Design the pipe that takes fuel from a rocket engine's main valve to its gas generator. From the end of the valve's stub, which points level and outward, the generator's inlet lies 250 mm further out and 210 mm up, facing straight down. Both stubs are 70 mm in outside diameter and are welded to the pipe end to end. The fuel is monomethylhydrazine at 61 bar. Valve and generator both ride on the engine, so they don't move against each other. Two pipes a year are enough.

One right-angle bend joins the two stubs, so there is no weld between the ends that could leak a toxic fuel. The tube is stainless 304, 70 mm outside to match the stubs, bent over a mandrel to a radius of 110 mm. That leaves straights of 140 and 100 mm, enough for the bender to grip and for square weld ends.

Pressure sets the wall. At 3 mm the hoop stress is 6.1 × 32 / 3 = 65 MPa. Round the outside of the bend the metal stretches by 35 / 110 and thins to about 2.3 mm, which brings the same sum to some 86 MPa, still well under half of the steel's yield of about 205.

The part in FreeCAD (millimetres):

```python
"""Bleed pipe."""

import math
import FreeCAD as App
import Part
from FreeCAD import Vector

PIPE_T = 3
MAIN_VALVE_A, MAIN_VALVE_R = -58.5, 300
GENERATOR_R, GENERATOR_ZS, BLEED_D, BLEED_Z = 610, (12000, 12335), 70, 11790  # the generator's foot and its outlet
UP = Vector(0, 0, 1)


def outward(a):
    return Vector(math.sin(math.radians(a)), -math.cos(math.radians(a)), 0)


def polar(r, a, z=0):
    return outward(a) * r + UP * z


def rod(points, radius, d):
    """Two straights and the tangent arc between them."""
    before, corner, after = points
    way_in, way_out = (corner - before).normalize(), (after - corner).normalize()
    angle = way_in.getAngle(way_out)
    reach = radius * math.tan(angle / 2)
    start, end = corner - way_in * reach, corner + way_out * reach
    axis = way_in.cross(way_out).normalize()
    centre = start + axis.cross(way_in) * radius

    first = Part.makeCylinder(d / 2, (start - before).Length, before, way_in)
    section = Part.Face(Part.Wire(Part.makeCircle(d / 2, start, way_in)))
    bend = section.revolve(centre, axis, math.degrees(angle))
    last = Part.makeCylinder(d / 2, (after - end).Length, end, way_out)
    return first.multiFuse([bend, last]).removeSplitter()


def pipe(points, radius, d, thickness):
    """A bent tube; its first point is the piece's origin."""
    points = [p - points[0] for p in points]
    return rod(points, radius, d).cut(rod(points, radius, d - 2 * thickness))


BLEED = [polar(MAIN_VALVE_R + 60, MAIN_VALVE_A, BLEED_Z), polar(GENERATOR_R, MAIN_VALVE_A, BLEED_Z), polar(GENERATOR_R, MAIN_VALVE_A, GENERATOR_ZS[0])]

result = pipe(BLEED, 110, BLEED_D, PIPE_T)
Part.show(result)
```
